The removable nose of a drone is held to its foam fuselage by three spring latches, and each hook needs something hard to catch on. Take the hook's square face as zero and measure aft. The hook runs from 0 to 4 mm, is 7 mm wide and reaches 1.5 mm below the latch's flat underside, which stands about 1 mm off the fuselage's skin at the sides and 1.5 mm under the chin; the latch is 14 mm wide and its tail ends at 6.5 mm. A fingernail must get under that tail to free it. The nose weighs up to 0.4 kg, so at three times gravity a single hook may pull forward with 12 N. The foam allows a recess up to 4 mm deep, and one of the three sits across the fuselage's glued centre joint. That makes 9,000 a year.

Twelve newtons on a hook face of 7 × 1.5 mm is 1.1 MPa, which would crush a foam edge. A small frame of glass-filled nylon takes it instead and spreads it over a glued seat.

The frame is 20.5 × 14 mm and 2.5 mm thick, deeper than the hook's 1.5 mm. Its outer face lies level with the latch's underside, so it is sunk about 1.5 mm into the foam at the sides and 1 mm under the chin, and the rest stands proud. Ahead of the hook is a solid land almost 9 mm long, which gives the pull its glue area. The window starts 0.1 mm ahead of the hook's face, so the nose has hardly any play.

Behind, the window runs on to 10 mm, 3.5 mm past the latch's tail, and that gap admits the fingernail. The remaining rim is 1.5 mm wide. The piece is flat and open right through, so a plain two-part injection mould makes it.

The model, in CadQuery:

```python
"""Keeper. Its window runs on past the latch's tail, to let a fingernail under it.

x runs aft, with the hook's square face at x = 12; the keeper's outer face is z = 0.
"""

import cadquery as cq

LATCH_W = 14
TOOTH = (12, 16)
KEEPER_END = 23.5
KEEPER_RIM = 1.5


def oblong(u0, u1, v0, v1, radius):
    """A plate 2.5 thick under z = 0, its corners rounded."""
    return (
        cq.Workplane("XY", origin=((u0 + u1) / 2, (v0 + v1) / 2, 0))
        .rect(u1 - u0, v1 - v0)
        .extrude(-2.5)
        .edges("|Z")
        .fillet(radius)
    )


keeper = oblong(3, KEEPER_END, -LATCH_W / 2, LATCH_W / 2, 2)
window = oblong(TOOTH[0] - 0.1, KEEPER_END - KEEPER_RIM, KEEPER_RIM - LATCH_W / 2, LATCH_W / 2 - KEEPER_RIM, 0.5)

result = keeper.cut(window)
```
